- The job: brace the middle of a rack that holds four hand syringes, and hold its lid there.
- Datum: centre of the lid, on the base's top face; x to the rear.
- Two walls, 3 mm thick and 25 mm high, stand across at x = -8.5 and +5.4. Each has a slot 3.15 mm wide and 12.5 mm deep, cut down from its top edge at the rack's middle.
- The lid's underside is 25 mm above the base. Its middle slot is 9.9 x 2.9 mm, lengthwise along x, at x = 0. The lid is 27 mm deep and has to come off by hand.
- The nearest syringe flanges leave 7.7 mm free on each side of the middle.
- Pulled plungers drag the lid to the rear, at worst 20 N on this piece.
- Splashes of water. 5,000 a year.

The walls are already slotted from above, so this plate drops over them with two matching slots from below, 12.5 mm deep and 3.15 mm wide. Their mouths are eased by 0.5 mm so that they find the walls. Glued there, the plate ties both walls together at mid-length.

It is laser-cut from 3 mm plywood, 25 x 25 mm: as high as the walls, and 1 mm inside the lid's edge at front and rear.

On top stands one tab, 10 mm long and 3 mm high, with eased corners. The lid's slot is 0.1 mm tighter than the tab, so the lid grips dry and still pulls off. The rearward pull puts the tab in shear along its length: 20 N over 10 x 3 mm is 0.7 MPa.

CAD program (build123d, mm):

```python
"""Rack divider, drawn flat about its centre: x to the rear, y up; y = 0 stands 12.5 mm above the base."""

from build123d import *

T = 3
TAB_PLAY = 0.15  # a slot is this much over its tab, and white glue fills it
LEAD_IN = 0.5  # on tabs and at the mouths of halvings
FLANGE_T = 2.2
BASE_L = 250
BASE_FRONT = -38
BASE_REAR = BASE_FRONT + BASE_L
RACK_H = 25
RACK_L = 25
LID_L = 27
RACK_X = BASE_REAR - LID_L / 2
RACK_TAB = 10
CONTROL_X = BASE_REAR - 5.5  # the flanges
WALL_XS = (RACK_X - 8.5, CONTROL_X - (FLANGE_T + T) / 2)  # the flanges seat on the rear wall


def tenon(length, width):
    """A tab, or two opposite ones, with their corners eased."""
    with BuildSketch(mode=Mode.PRIVATE) as tab:
        Rectangle(length, width)
        chamfer(tab.vertices(), LEAD_IN)
    return tab.sketch


def halving(depth, heading):
    """An open slot that takes a crossing plate; its mouth is at the origin."""
    half = (T + TAB_PLAY) / 2
    with BuildSketch(mode=Mode.PRIVATE) as slot:
        Polygon((0, -half - LEAD_IN), (LEAD_IN, -half), (depth, -half), (depth, half), (LEAD_IN, half), (0, half + LEAD_IN),
                align=None, rotation=heading)
    return slot.sketch


with BuildPart() as divider:
    with BuildSketch():
        Rectangle(RACK_L, RACK_H)
        with Locations((0, RACK_H / 2)):
            add(tenon(RACK_TAB, 2 * T))
        with Locations(*[(x - RACK_X, -RACK_H / 2) for x in WALL_XS]):  # for the walls
            add(halving(RACK_H / 2, 90), mode=Mode.SUBTRACT)
    extrude(amount=T)

result = divider.part
```
